This upright stands in the hanging instrument bay of a rolling rover and carries a small reaction wheel on its motor. Heights are from the wheel's axis, on the upright's centre line. The motor's base takes four M3 screws on a 25 mm circle, one straight up, and needs 8 mm free behind its shaft. Its lead, with an 8 mm plug already on, passes through 12 mm up and 12 mm to the rear. Brackets take 2.9 mm screws on the centre line at +92 and +106 mm, and M3 screws 11 mm to each side of it at −165 and −269.3 mm. A rail's top lies at −284.8. Leads are tied to the rear edge at −106 mm. Wheel and motor weigh 0.28 kg, centred 25 mm off the face, and are shaken with up to 9 g downward and 1 g along the axis; the wheel, 160 mm across, passes 4 mm from the face. The upright should block little wind. Two are made a year.

A flat strip does the whole job, so it is laser-cut from 3 mm acrylic sheet, 50 mm wide and 398 mm long. It ends 1 mm above the rail, so the brackets carry it and the cut length needn't be exact.

A downward shake of 9 g puts 25 N on the wheel, or about 0.66 N·m on the strip. The nearest screws lie 92 mm above the motor's axis and 165 mm below it, so the lower part takes the larger share, 0.42 N·m. Through the motor's holes 34 mm of width is left, a modulus of 51 mm³, so the stress is about 8 MPa; 1 g along the axis adds about 3. That is low for acrylic. The strip therefore stays solid round the motor, apart from a 9 mm hole for the shaft and a 10 mm one that lets the plug through.

Lower down, two windows 30 mm wide let the wind pass. They leave legs of 10 mm, narrow enough for a cable tie to go round the rear one at −106. The windows' corners have 8 mm radii, since acrylic cracks from sharp ones.

CAD program (CadQuery, mm):

```python
"""Motor upright, drawn lying flat: x points up from the wheel's axis, y to the rear and z toward the wheel."""

import cadquery as cq

M3_HOLE = 3.4
STRIP_T = 3
STRIP_W = 50
SHELF_Z = -175
RAIL_Z = -288
CENTRE_TOP = 114
RAIL_T = 6.35
RAIL_TOP = RAIL_Z + RAIL_T / 2
CLEAT_T = 4
CLEAT_Y = 11
CLEAT_TIE = 10
LOW_CLEAT_Z = RAIL_TOP + CLEAT_T + STRIP_T / 2  # the lower cleats stand on the rail
RIDGE_SCREWS = (92, 106)
WINDOW = STRIP_W - 20
WINDOW_TOP = -88
MOTOR_BASE_R = 12.5
MOTOR_LEAD = (12, 12)
PLUG_D = 8
PLUG_WAY = PLUG_D + 2  # the motor's lead goes through its upright with the plug on


def strip(start, end, width=STRIP_W, corner=4):
    """A strip along x with rounded corners."""
    return (
        cq.Workplane("XY")
        .box(end - start, width, STRIP_T, centered=(True, True, False))
        .edges("|Z")
        .fillet(corner)
        .translate(((start + end) / 2, 0, 0))
    )


TIE_HOLES = [(level + CLEAT_TIE, y) for level in (SHELF_Z, LOW_CLEAT_Z) for y in (-CLEAT_Y, CLEAT_Y)]

# solid where the wheel hangs on it
upright = (
    strip(RAIL_TOP + 1, CENTRE_TOP)
    .cut(strip(LOW_CLEAT_Z + 24, SHELF_Z - 14, WINDOW, 8))
    .cut(strip(SHELF_Z + 24, WINDOW_TOP, WINDOW, 8))
)

result = (
    upright.faces(">Z")
    .workplane(origin=(0, 0, 0))
    .pushPoints(TIE_HOLES + [(z, 0) for z in RIDGE_SCREWS])
    .hole(M3_HOLE)
    .polarArray(MOTOR_BASE_R, 0, 360, 4)
    .hole(M3_HOLE)
    .pushPoints([(0, 0)])
    .hole(9)
    .pushPoints([MOTOR_LEAD])
    .hole(PLUG_WAY)
)
```
